When the hand-set lift of a pipe crawler is folded, its platform comes to rest on two posts. Each stands on the flat aluminium lid of the hull, over an M5 thread 8.2 mm deep. The platform's underside must stop 22 mm above the lid, where a 13 mm wide aluminium wall passes centrally over the post.

The laden platform brings about 100 N, which may land on one post alone, and it is sometimes let down hard. Water and grit are normal. The anodised faces it touches should not be scratched. A year's production takes 120.

The post has to be softer than the anodised wall that lands on it and must not swell in water. Acetal does both and turns cleanly from bar.

It is a plain cylinder, 20 mm across and 22 mm high, so its length alone sets the folded height. A 5.5 mm hole takes an M5 screw. A 10 mm counterbore starts 13 mm up, so a 5 mm screw head ends 4 mm below the top and the platform never meets steel. A 20 mm screw then reaches 7 mm into the lid's 8.2 mm thread.

The ring left at the top is wider than the 13 mm wall, yet more than 100 mm² stays in contact. With 100 N on one post the pressure is below 1 MPa. Both outer edges have a 0.5 mm chamfer.

The part in build123d (millimetres):

```python
"""Lift stop."""

from build123d import *

ON_BASE = (Align.CENTER, Align.CENTER, Align.MIN)
CLEARANCE = {3: 3.4, 4: 4.5, 5: 5.5, 6: 6.6, 8: 9}
LEAD_IN = 0.5
TYRE_D = 230
AXLE_Z = TYRE_D / 2
HULL_TOP = 45
LID_T = 12
LID_TOP = AXLE_Z + HULL_TOP + LID_T
STOP_D = 20
STOP_BORE = 10
STOP_SEAT = 13
CRADLE_Z = 194


def disc(d, z0, z1, mode=Mode.ADD):
    with Locations((0, 0, min(z0, z1))):
        Cylinder(d / 2, abs(z1 - z0), align=ON_BASE, mode=mode)


height = CRADLE_Z - LID_TOP
with BuildPart() as stop:
    disc(STOP_D, 0, height)
    chamfer(stop.edges().filter_by(GeomType.CIRCLE), LEAD_IN)
    disc(CLEARANCE[5], 0, height, Mode.SUBTRACT)
    disc(STOP_BORE, STOP_SEAT, height, Mode.SUBTRACT)

result = stop.part
```
